- Last stage of a telescopic boom that carries glass; pulled out 600 mm by hand and pinned every 200 mm.
- Datum: the mouth of the surrounding tube, with this piece drawn in. That tube's bore is 70 mm square and reaches 1,242 mm back.
- A roller under the mouth, 35 mm inside, carries this tube, whose underside runs 30 mm below the axis.
- A 46 x 28 mm roller on a 13 mm pin, 1,199 mm inside, rides on the bore's top.
- The 16 mm lock pin crosses 73 mm inside.
- Wear pads at the tail, on both sides and below, each have two 10 mm pegs 28 mm apart.
- Two 24.6 mm brake shoes, sprung apart, press sideways on the bore 1,085 mm inside.
- The head's plates are welded on over the first 160 mm outside.
- Bending at the mouth roller: 4 kN m.
- 60 a year, outdoors.

Bending at the mouth roller decides the section. A 60 mm square tube leaves 5 mm a side in the 70 mm bore for pads. With an 8 mm wall its section modulus is 22.7 cm3, so 4 kN m gives 176 MPa, half of what S355 yields at. A 5 mm wall would go to about 235.

The holes are kept where they cost little. Four 16.5 mm lock holes, 200 mm apart, cross the side walls on the axis. The 25 mm holes for the brake shoes and the peg holes are near the tail, where bending has faded.

The tail roller has to stand 5 mm above the tube, so its pin is 12 mm over the axis and the top wall has a 29 mm wide window, open to the end. The tube is 1,395 mm long: 170 mm stand outside for the head, and at full stroke 564 mm remain between the rollers.

The model, in CadQuery:

```python
"""Inner boom tube, drawn in.

x runs forward and z up from the boom's pivot; the mouth of the surrounding tube is at x = 1175.
"""

import cadquery as cq

EYE_HOLE = 13
LOCK_HOLE = 16.5
BOOM_Z = 158  # the tubes' axis over the pivot
MIDDLE = (80, 5, 10)
INNER = (60, 8, 12)
INNER_ENDS = (-50, 1345)
EXTENSION = 600
PAD = 50
PAD_PITCH = 28
PEG_D = 10
SHOE_X, SHOE_HOLE = 90, 25
BOOM_ROLLER = (46, 28)
TAIL_ROLLER_X = -24
TAIL_WINDOW = (64, 29, 4)
TAIL_WINDOW_X = -31
LOCK_X, LOCK_STEP = 1102, 200
SIDES = (-1, 1)  # right, left

TAIL_ROLLER = (TAIL_ROLLER_X, BOOM_Z + (MIDDLE[0] - BOOM_ROLLER[0]) / 2 - MIDDLE[1])


def square_bar(side, radius):
    return (
        cq.Workplane("YZ", origin=(INNER_ENDS[0], 0, BOOM_Z))
        .rect(side, side)
        .extrude(INNER_ENDS[1] - INNER_ENDS[0])
        .edges("|X")
        .fillet(radius)
    )


def cross_holes(points, diameter):
    """Pins through both side walls, at places (x, z)."""
    return cq.Workplane("XZ").pushPoints(points).circle(diameter / 2).extrude(INNER[0], both=True)


side, wall, radius = INNER
tube = square_bar(side, radius).cut(square_bar(side - 2 * wall, radius - wall))

# on the sides the pegs stand one over the other
pad_x = TAIL_ROLLER_X + PAD
tube = tube.cut(cross_holes([(pad_x, BOOM_Z + s * PAD_PITCH / 2) for s in SIDES], PEG_D))
tube = tube.cut(
    cq.Workplane("XY", origin=(pad_x, 0, BOOM_Z - side / 2))
    .pushPoints([(s * PAD_PITCH / 2, 0) for s in SIDES])
    .circle(PEG_D / 2)
    .extrude(wall + 1)
)

tube = tube.cut(
    cross_holes([(LOCK_X - out, BOOM_Z) for out in range(0, EXTENSION + 1, LOCK_STEP)], LOCK_HOLE)
)
tube = tube.cut(cross_holes([(SHOE_X, BOOM_Z)], SHOE_HOLE))
tube = tube.cut(cross_holes([TAIL_ROLLER], EYE_HOLE))

window = (
    cq.Workplane("XY", origin=(TAIL_WINDOW_X, 0, BOOM_Z + side / 2))
    .rect(TAIL_WINDOW[0], TAIL_WINDOW[1])
    .extrude(-wall)
    .edges("|Z")
    .fillet(TAIL_WINDOW[2])
)
result = tube.cut(window)
```
